- The barrel of an air cylinder, in which a 63 mm piston with rubber lip seals and a plastic guide band runs 56.3 mm each way.
- Datum: the front cap's rear face. The rear cap's face is 62.5 mm behind it.
- Each cap has a round recess, 69.6 mm in diameter: 3 mm deep in front, 4.5 mm behind. The barrel seats on both floors.
- One 65 x 1.5 mm O-ring seals each end.
- Four tie bolts press the caps together with about 15 kN.
- Inside pressure reaches 8 bar. Three million strokes are wanted.
- The piston is pushed in by hand, from either end, when seals are changed.

Seating on both recess floors fixes the length at 3 + 62.5 + 4.5 = 70 mm. The outside is 69.5 mm, which leaves a 3.25 mm wall and only 8 MPa of hoop stress at 8 bar.

The ends need more thought. Each is stepped down to 65.6 mm for 1.15 mm, and the O-ring lies on that step. The bolts squeeze its 1.5 mm cord endwise by 23% until the tube seats, so sealing doesn't depend on the fit in the recess. The remaining end ring takes the bolt force: 15 kN over 163 mm² is 92 MPa, within what 6063-T6 allows.

The bore opens to 64 mm at each end over 1.4 mm, about 20°, so the piston's lips fold in without being cut.

The tube is turned, honed to 63 mm for the seals, then hard anodised 25 µm thick, because bare aluminium would wear under the guide band.

The model, in CadQuery:

```python
"""Tube. z runs rearward from its front end, which lies 3 mm in front of the datum, on the front cap's recess floor."""

import cadquery as cq

BORE, TUBE_OD, TUBE_FREE = 63, 69.5, 62.5
FRONT_RECESS = 3
REAR_RECESS = 4.5
TUBE_L = FRONT_RECESS + TUBE_FREE + REAR_RECESS
TUBE_STEP_D, TUBE_STEP_L = 65.6, 1.15  # the tie bolts squeeze the O-ring endwise on this step, until the tube seats
TUBE_LEAD, TUBE_LEAD_L = 0.5, 1.4  # 20 degrees, for the piston's lips


def half_section(corners):
    """The (diameter, z) outline of a round piece, ready to revolve about z."""
    return cq.Workplane("XZ").polyline([(d / 2, z) for d, z in corners]).close()


end = [(BORE, TUBE_LEAD_L), (BORE + 2 * TUBE_LEAD, 0), (TUBE_STEP_D, 0), (TUBE_STEP_D, TUBE_STEP_L), (TUBE_OD, TUBE_STEP_L)]
tube = half_section(end + [(d, TUBE_L - z) for d, z in end[::-1]]).revolve(360, (0, 0, 0), (0, 1, 0))

result = tube
```
